Ground tools are lowered by crane onto the front of a satellite's handling frame, and something has to lead them onto its axis. One a year.

The frame ends in a flat disc, 12 mm thick, with a 13.5 mm hole at its centre; an M12 screw can come up through it from below and stands 18 mm proud. A tool comes to rest on three supports, 35 mm above the disc. It has a bush of 37 mm bore and should be caught at least 80 mm before it lands. Its lower edge must not touch anything but the supports once it is down.

Allow for a sideways push of 500 N at the tip. The place is a clean hall, so nothing may rust.

The tool's bush sets the shank at 36 mm, which leaves 1 mm of play for a load on a hook. The pin stands 135 mm over the disc, so it catches the tool 100 mm before it lands. A 5 mm taper at the top helps it find the bore.

A push of 500 N at the tip bends the shank's root with 500 × 105 / 4580 = 11 MPa, which aluminium carries easily, and it doesn't rust.

The foot matters more, because only one screw holds it. At 70 mm diameter it turns 500 × 135 N mm into about 1.9 kN on the M12, little for that size. The foot is 20 mm high and a cone leads up to the shank at 30 mm, so a resting tool clears it by 5 mm.

The pin is turned from bar. The M12 thread is blind and 22 mm deep, 4 mm more than the screw reaches.

The part in build123d (millimetres):

```python
"""Handling pin."""

from build123d import *

PITCH = {3: 0.5, 4: 0.7, 5: 0.8, 6: 1, 8: 1.25, 10: 1.5, 12: 1.75, 16: 2, 24: 3}  # ISO 261 coarse threads
CORE = {3: 2.5, 4: 3.3, 5: 4.2, 6: 5, 8: 6.8, 10: 8.5, 12: 10.2, 16: 14, 24: 21}
DOWN = (Align.CENTER, Align.CENTER, Align.MAX)


def sunk(d, depth, places):
    with Locations(*places):
        Cylinder(d / 2, depth, align=DOWN, mode=Mode.SUBTRACT)


def tapped(size, depth, places):
    """Blind threads, drilled three pitches deeper."""
    sunk(size, depth, places)
    sunk(CORE[size], depth + 3 * PITCH[size], places)


def outline(points, plane=Plane.XY, radius=0):
    with BuildSketch(plane) as sketch:
        Polygon(*points, align=None)
        if radius:
            fillet(sketch.vertices(), radius)
    face = sketch.sketch.face()
    return face if face.normal_at().dot(plane.z_dir) > 0 else -face


def half_section(points):
    """A turned piece's section, as (radius, z)."""
    return outline(points, Plane.XZ)


with BuildPart() as pin:
    revolve(half_section([(0, 0), (35, 0), (35, 20), (18, 30), (18, 130), (13, 135), (0, 135)]))
    tapped(12, 22, [Rot(180, 0, 0)])

result = pin.part
```
